Heights are from the valve body's lower face, up positive.
- Holds a pressure regulator under the body and guides its sleeve.
- Body: 35.6 mm seal bore to 2, M35 x 1 to 6.5, ceiling at 8, then 26 mm bore. Inlet water enters above 12.5. Outlet pressure arrives through the ceiling and must reach the spring.
- Sleeve: 13.95 mm, rim at 16, rising 3.5. Its 22 mm flange has its top at -0.6. Seal: 1 mm O-ring over a PTFE band.
- Spring on that flange: 17.2 to 19 mm diameter, 11.8 long.
- Diaphragm: folds between 22 and 30 mm, clamped against a face at -2.8. With the sleeve up, 400 kPa presses the fold upward; it needs backing.
- Closure: M35 x 1, seat at -11, O-ring 33 x 1.5.
- 25 bar, proof 37.5; water, 120 °C.
- At most 25 mm from axis to wall.
- Forging tools open along one line, without side punches.
- 50,000 yearly.

One brass piece guides the sleeve, backs the diaphragm and carries the pressure. It is hot forged in CW617N, which avoids a casting's porosity. The tool opens along the axis; bores, threads and grooves are turned, and the 1.5 mm side vent to the spring is drilled.

The roof lies 0.2 mm above the raised flange, so the fold rests on metal at 400 kPa. The spring's pocket, 16 to 21 mm, opens inside the flange's 22 mm, where the rubber can't reach it. Between pocket and sleeve stands a 1 mm guide wall with a 14 mm bore.

The 25.9 mm nose carries an O-ring that parts inlet from outlet pressure. It tapers from 12.5 mm up, to leave the inlet free.

Outside, the flange is 41 mm with 39 mm flats. The wall there is 1.7 mm: 3.75 x 35.6/3.4 = 39 MPa at proof. The upper O-ring groove leaves 1.6 mm and carries 3.75 x 995 mm² = 3.7 kN, or 23 MPa, plus the tightening.

The part in build123d (millimetres):

```python
"""Regulator housing. The brass ring under the valve body, built up from its own lower face, 11 mm below the body's.
Names that end in _Z are heights above the valve's base, 14 mm below the body's lower face."""

from build123d import *

BOWL_M = (35, 1)
RUN_OUT = 1.5
LEAD_IN = 0.7
SEAL_W = 2
SEAL_DEPTH = 1.2
SEAL_STEP = 0.6
EDGE = 0.5
PLAY = 0.1
TRAVEL = 3.5
BOWL_D = 41
BOWL_Z = 14
CHAMBER_D = 26
SENSE_D = 1.5
HOUSING_Z = 3
HOUSING_AF = 39
HOUSING_FLATS_H = 10
SPIGOT_Z, NOSE_Z, NOSE_TOP_D, NOSE_SEAL_Z, VENT_Z = 20.5, 28.2, 18.4, 23.2, 21.5  # housing; its vent leads the outlet's pressure to the spring
GUIDE_D, CUP_D = 16, 21  # the spring's pocket lies round the sleeve's guide
SLEEVE_SEAL_Z = 26.1
SLEEVE_SEAL_D = 16.3
SLEEVE_SEAL_W = 1.3
SLEEVE_D = 14
FLANGE_T = 2.2
CLAMP_Z = 11.2
FOLD_D = (22, 30)
FOLD_R = 0.3
ROOF_GAP, ROOF_CORNER = 0.2, 1.1  # the housing's roof lies close over the shut sleeve's flange and fold
REG_SPRING = dict(wire=0.9, outer=19, active_coils=3, free_length=36, fitted_length=11.8)  # 7.8 to 8.9 N; with the fold's 0 to 1.6 N it holds 21 to 28 kPa on 378 mm2
FLANGE_Z = CLAMP_Z + FLANGE_T
UP = (Align.CENTER, Align.CENTER, Align.MIN)
CUT = Mode.SUBTRACT


def section(outline):
    """The half section of a turned shape, in the XZ plane."""
    return Face(Wire.make_polygon([(d / 2, 0, z) for d, z in outline]))


def turn(outline, mode=Mode.ADD):
    """Adds or cuts a solid of revolution about Z; its ends are flat."""
    ends = [(0, z) for d, z in (outline[-1], outline[0]) if d]
    revolve(section(outline + ends), Axis.Z, mode=mode)


def groove(mouth, root, z, width):
    revolve(section([(mouth, z), (root, z), (root, z + width), (mouth, z + width)]), Axis.Z, mode=CUT)


def flats(across, z, height):
    """Six spanner flats, one of them facing -Y."""
    with Locations((0, 0, z)), PolarLocations(across / 2, 6, 30):
        Box(5, across, height, align=(Align.MIN, Align.CENTER, Align.MIN), mode=CUT)


def minor(thread):
    return thread[0] - thread[1]


def tip(thread, z, way):
    """The chamfered start of an outside thread; way leads along it."""
    return [(thread[0] - 2 * LEAD_IN, z), (thread[0], z + way * LEAD_IN)]


def seal_bore(thread):
    return thread[0] + SEAL_STEP


def seal_groove(thread, z):
    """The relief behind a plug's thread, which also carries its O-ring."""
    return thread[0], seal_bore(thread) - 2 * SEAL_DEPTH, z, SEAL_W


def socket(thread, mouth, depth, way):
    """The hole for such a plug: lead-in, seal bore, thread and run-out."""
    d, bore = thread[0], seal_bore(thread)
    steps = [(bore + 0.6, 0), (bore, 0.4), (bore, SEAL_W), (d, SEAL_W), (d, depth - RUN_OUT), (minor(thread), depth - RUN_OUT), (minor(thread), depth)]
    return [(d, mouth + way * z) for d, z in steps]


HOUSING_H, SPIGOT_H, NOSE_H, NOSE_D = BOWL_Z - HOUSING_Z, SPIGOT_Z - HOUSING_Z, NOSE_Z - HOUSING_Z, CHAMBER_D - PLAY
HOUSING_FLANGE = [(BOWL_D - 0.6, 0), (BOWL_D, 0.3), (BOWL_D, HOUSING_H)]
HOUSING_TOP = [(NOSE_TOP_D, NOSE_H), (NOSE_D, NOSE_H - 1.7), (NOSE_D, SPIGOT_H), *tip(BOWL_M, SPIGOT_H, -1), (BOWL_M[0], HOUSING_H), (BOWL_D, HOUSING_H)]
CLAMP_H, ROOM_H, CUP_H = (z - HOUSING_Z for z in (CLAMP_Z, FLANGE_Z + TRAVEL + ROOF_GAP, FLANGE_Z + REG_SPRING["fitted_length"]))
HOUSING_HOLE = socket(BOWL_M, 0, CLAMP_H, 1) + [(FOLD_D[1] + 2 * FOLD_R, CLAMP_H), (FOLD_D[1], CLAMP_H + FOLD_R), (FOLD_D[1], ROOM_H - ROOF_CORNER),
                                                (FOLD_D[1] - 2 * ROOF_CORNER, ROOM_H), (SLEEVE_D + 0.4, ROOM_H), (SLEEVE_D, ROOM_H + EDGE), (SLEEVE_D, NOSE_H)]
HOUSING_GROOVES = [seal_groove(BOWL_M, HOUSING_H), (NOSE_D, CHAMBER_D - 2 * SEAL_DEPTH, NOSE_SEAL_Z - HOUSING_Z, SEAL_W)]
SLEEVE_GROOVE = (SLEEVE_D, SLEEVE_SEAL_D, SLEEVE_SEAL_Z - HOUSING_Z, SLEEVE_SEAL_W)

with BuildPart() as housing:
    turn(HOUSING_FLANGE + HOUSING_TOP[-2::-1])
    turn(HOUSING_HOLE, CUT)
    for g in HOUSING_GROOVES + [SLEEVE_GROOVE]:
        groove(*g)
    groove(GUIDE_D, CUP_D, ROOM_H, CUP_H - ROOM_H)
    flats(HOUSING_AF, 0, HOUSING_FLATS_H)
    with Locations(Plane.YZ.shift_origin((0, 0, VENT_Z - HOUSING_Z)).offset((GUIDE_D + CUP_D) / 4)):
        Cylinder(SENSE_D / 2, NOSE_D / 2, align=UP, mode=CUT)

result = housing.part
```
